This plate joins a printer's upright lift guide to the cross slide that moves its head. Datum: the lift guide's line, at mid-height; plus is toward the wall. Mast side: two guide blocks 35 mm above and below, each with M4 threads 26 mm square and 5 mm deep; a belt anchor at -44 (M4, 44 mm apart in height); a buffer arm at +35 (M5, 28 apart). Head side: two 150 mm rails 35 mm above and below, centred at +32.5, with M3 holes every 25 mm, whose 27 mm wide blocks pass 3 mm off the plate; screw brackets at -110.5 and -65.5 (M4, 28 apart); M3 switches at -37.5 and +48.5, 10 mm low; a 6 mm stop pin at +82.5; an M4 earth screw at -142.5, 45 mm low. A cover 126 mm high inside takes M3 screws in both edges at -47.5 and +72.5. The belt pulls with 550 N. 200 a year.

The lift's guide blocks and the slide's rails meet on this plate, so their hole patterns must agree with each other. I mill it from 6061 plate and drill all the holes in its face in one set-up. It is 265 x 126 mm, long enough for the motor's bracket at one end and the rails at the other, and it fills the cover's height.

The slide's blocks pass only 3 mm off the plate, while an M4 cap head is 4 mm high. The lift blocks' screws are therefore sunk 4.4 mm. Their heads lie beside the 12 mm rails, with 3 mm between counterbore and rail.

That sets the thickness. At 8 mm, 3.6 mm remains under each sunk head, and an M4 x 8 screw then has 4.4 mm of thread in the block. It also leaves 2.5 mm of metal on either side of the M3 threads in the edges.

The belt's anchor screws are sunk in the same way. The stop pin's hole is 5.98 mm, a press fit. Anodising protects the surface, but it insulates. The earth screw's thread and a 10 mm circle round it on the head side are therefore masked and stay bare.

CAD program (build123d, mm):

```python
"""Carriage plate. Rides on the lift's two blocks and carries the head's cross slide.
Drawn lying down: x runs toward the wall, y up, and z = 0 is the face on the head side."""

import math
from collections import namedtuple
from build123d import *

Y = Vector(0, 1, 0)
Z = Vector(0, 0, 1)
BAR = 35
HALF = BAR / 2
WIDTH, TROLLEY_DEPTH = 240, 540
POST_X = WIDTH - BAR
WALL_POST_Y = TROLLEY_DEPTH - BAR - HALF
BLOCK_HOLES = 26
BLOCK_SPREAD = 35
LIFT_BELT_Y = 443.5
BUFFER_AT = (POST_X - HALF, WALL_POST_Y + BAR)
BUFFER_ARM_SCREWS = 28
ANCHOR_SCREWS = 44
CARRIAGE_PLATE, CARRIAGE_HEIGHT, CARRIAGE_Y = 8, 126, (330, 595)
COVER_SCREW_Y = (440, 560)
CARRIAGE_EARTH = (345, 45)  # counted toward the wall like WALL_POST_Y, the guide's line; and under the plate's middle
GAP = (-55, 25)
MINI_RAIL = 150
MINI_RAIL_Y = 520
MINI_PITCH = 25
STOP_PIN_Y = 570
STOP_PIN_SEAT = 5.98
SUPPORT_BLOCK_Y = 418
MOUNT = 8
MOUNT_Y = 373
MOUNT_SCREWS = 28
NUT_BLOCK = 12
NUT_BLOCK_Y = 502
FLAG, FLAG_Y, GAP_OVERRUN, GAP_SWITCH_DROP = (12, 36, 3), NUT_BLOCK_Y + NUT_BLOCK / 2, 3, 10
GAP_SWITCH_Y = [FLAG_Y + end + side * (FLAG[0] / 2 - GAP_OVERRUN) for end, side in zip(GAP, (-1, 1))]
CLEARANCE = {3: 3.4, 4: 4.5, 5: 5.5, 6: 6.6, 8: 9}
COUNTERBORE = {3: 6.5, 4: 8, 8: 13.5}
PITCH = {3: 0.5, 4: 0.7, 5: 0.8, 6: 1, 8: 1.25, 12: 1, 16: 1.5, 18: 1, 22: 1.5}
HEADS = {
    "Cap": {3: (5.5, 3, 2.5), 4: (7, 4, 3), 5: (8.5, 5, 4), 8: (13, 8, 6)},
    "Button": {3: (5.7, 1.65, 2), 4: (7.6, 2.2, 2.5), 5: (9.5, 2.75, 3), 6: (10.5, 3.3, 4), 8: (14, 4.4, 5)},
    "Locking": {8: (13, 9, 6)},
    "Sunk": {3: (6.72, 1.86, 2)},
}
DRILL_POINT = 118
Bore = namedtuple("Bore", "at way d depth thread pilot seat sink", defaults=(0, 0, 0, 0))


def plain(d, spots, way, depth):
    """Through holes that enter at the spots."""
    return [Bore(Vector(spot), way, d, depth) for spot in spots]


def clear(size, spots, way, depth, seat=0, sunk=False):
    """Clearance holes for screws, with a counterbore of depth seat or a countersink."""
    sink = HEADS["Sunk"][size][0] if sunk else COUNTERBORE[size] if seat else 0
    return [Bore(Vector(spot), way, CLEARANCE[size], depth, seat=seat, sink=sink) for spot in spots]


def tapped(size, spots, way, depth, blind=False):
    """Threads; a blind one is drilled three pitches deeper."""
    return [Bore(Vector(spot), way, size, depth, PITCH[size], depth + 3 * PITCH[size] if blind else 0) for spot in spots]


def grid(pitch_x, pitch_y, z=0, centre=(0, 0)):
    """The corners of a rectangle, or the two ends of a line where one pitch is 0."""
    return [(centre[0] + x, centre[1] + y, z) for x in sorted({-pitch_x / 2, pitch_x / 2}) for y in sorted({-pitch_y / 2, pitch_y / 2})]


def every(table):
    return [hole for holes in table.values() for hole in holes]


def drill(holes):
    """Takes the holes out of the part that is being built."""
    cutters = []
    for hole in holes:
        r, rim = hole.d / 2, hole.sink / 2
        mouth = [(rim, 0), (rim, hole.seat), (r, hole.seat)] if hole.seat else [(rim, 0), (r, rim - r)] if rim else [(r, 0)]
        core = (hole.d - hole.thread) / 2
        point = core / math.tan(math.radians(DRILL_POINT / 2))
        floor = [(core, hole.depth), (core, hole.pilot), (0, hole.pilot + point)] if hole.pilot else [(0, hole.depth)]
        side = Face(Wire.make_polygon([(u, 0, w) for u, w in dict.fromkeys([(0, 0), *mouth, (r, hole.depth), *floor])]))
        cutters.append(Plane(hole.at, z_dir=hole.way) * Solid.revolve(side, 360, Axis.Z))
    add(cutters, mode=Mode.SUBTRACT)


def span(size, centre=0):
    return centre - size / 2, centre + size / 2


def slab(size, zs, corner, centre=(0, 0), plane=Plane.XY, mode=Mode.ADD):
    """A rounded rectangle, extruded between two heights over the plane."""
    with BuildSketch() as outline:
        with Locations(centre):
            RectangleRounded(size[0], size[1], corner)
    extrude(plane.offset(zs[0]) * outline.sketch.face(), amount=zs[1] - zs[0], dir=plane.z_dir, mode=mode)


MINI_STEPS = [MINI_PITCH * (k + 0.5) - MINI_RAIL / 2 for k in range(MINI_RAIL // MINI_PITCH)]
CARRIAGE_HOLES = {
    "blocks": clear(4, [spot for y in span(2 * BLOCK_SPREAD) for spot in grid(BLOCK_HOLES, BLOCK_HOLES, 0, (0, y))], Z, CARRIAGE_PLATE, seat=4.4),
    "anchor": clear(4, grid(0, ANCHOR_SCREWS, 0, (LIFT_BELT_Y - WALL_POST_Y, 0)), Z, CARRIAGE_PLATE, seat=4.4),
    "rails": tapped(3, [(MINI_RAIL_Y - WALL_POST_Y + x, y, 0) for x in MINI_STEPS for y in span(2 * BLOCK_SPREAD)], Z, CARRIAGE_PLATE),
    "switches": tapped(3, [(y - WALL_POST_Y, -GAP_SWITCH_DROP, 0) for y in GAP_SWITCH_Y], Z, CARRIAGE_PLATE),
    "earth": tapped(4, [(CARRIAGE_EARTH[0] - WALL_POST_Y, -CARRIAGE_EARTH[1], 0)], Z, CARRIAGE_PLATE),
    "pin": plain(STOP_PIN_SEAT, [(STOP_PIN_Y - WALL_POST_Y, 0, 0)], Z, CARRIAGE_PLATE),
    "mount": clear(4, grid(0, MOUNT_SCREWS, CARRIAGE_PLATE, (MOUNT_Y + MOUNT / 2 - WALL_POST_Y, 0)), -Z, CARRIAGE_PLATE),
    "support": clear(4, grid(0, MOUNT_SCREWS, CARRIAGE_PLATE, (SUPPORT_BLOCK_Y + MOUNT / 2 - WALL_POST_Y, 0)), -Z, CARRIAGE_PLATE),
    "arm": clear(5, grid(0, BUFFER_ARM_SCREWS, 0, (BUFFER_AT[1] - WALL_POST_Y, 0)), Z, CARRIAGE_PLATE),
    "cover": [hole for side in (-1, 1) for hole in tapped(3, [(y - WALL_POST_Y, side * CARRIAGE_HEIGHT / 2, CARRIAGE_PLATE / 2) for y in COVER_SCREW_Y], Y * -side, 8, blind=True)],
}

rear, front = CARRIAGE_Y
with BuildPart() as part:
    slab((front - rear, CARRIAGE_HEIGHT), (0, CARRIAGE_PLATE), 3, ((rear + front) / 2 - WALL_POST_Y, 0))
    drill(every(CARRIAGE_HOLES))

result = part.part
```
